- Holds a plastic bush for a hand-operated shaft on the arm of a welded outdoor frame.
- The bush's body is 34.08 mm across and 9 mm long, with a 42 mm flange 5.5 mm thick outside.
- The arm's web is 3.4 mm thick with a 35 mm hole on the shaft's axis.
- A second bearing sits on the opposite arm, 540 mm away. Welding may leave the two holes 0.3 mm out of line.
- On the front arm, a sector turns with the shaft 12.5 mm in front of the web, and a stop block begins 38.6 mm to one side of the axis.
- Radial load: up to 1.4 kN.
- 3,000 a year.

The arm's thin web can't grip a pressed bush, and its hole may be out of line after welding. A separate plate solves both.

It is laser-cut from 6.35 mm mild steel, which gives the bush a firm press length. The hole is cut small and finished to 34 mm on a mill, since the 0.08 mm interference needs a true bore.

Four screws hold it through 6.6 mm holes. With M6 screws the plate can be shifted on the arm until the shaft turns freely; the bush has about 0.45 mm of room all round in the web's hole.

The holes stand 54 × 46 mm apart, outside the bush's flange. Low button heads, 3.3 mm high, end 9.7 mm from the web, clear of the sector. The outline is 70 × 66 mm, so the edge passes the stop block by 3.6 mm.

CAD program (CadQuery, mm):

```python
"""Bearing plate."""

import cadquery as cq

T6 = 6.35
SHAFT_D = 30
BEARING_PLATE, BEARING_SCREW = 70, 27
SHAFT_BUSH = (34, SHAFT_D + 0.2, 9)

result = (
    cq.Workplane("XY")
    .box(BEARING_PLATE, BEARING_PLATE - 4, T6, centered=(True, True, False))
    .edges("|Z")
    .fillet(2)
    .cut(cq.Workplane("XY").circle(SHAFT_BUSH[0] / 2).extrude(T6))
    .cut(
        cq.Workplane("XY")
        .rarray(2 * BEARING_SCREW, 2 * BEARING_SCREW - 8, 2, 2)
        .circle(6.6 / 2)
        .extrude(T6)
    )
)
```
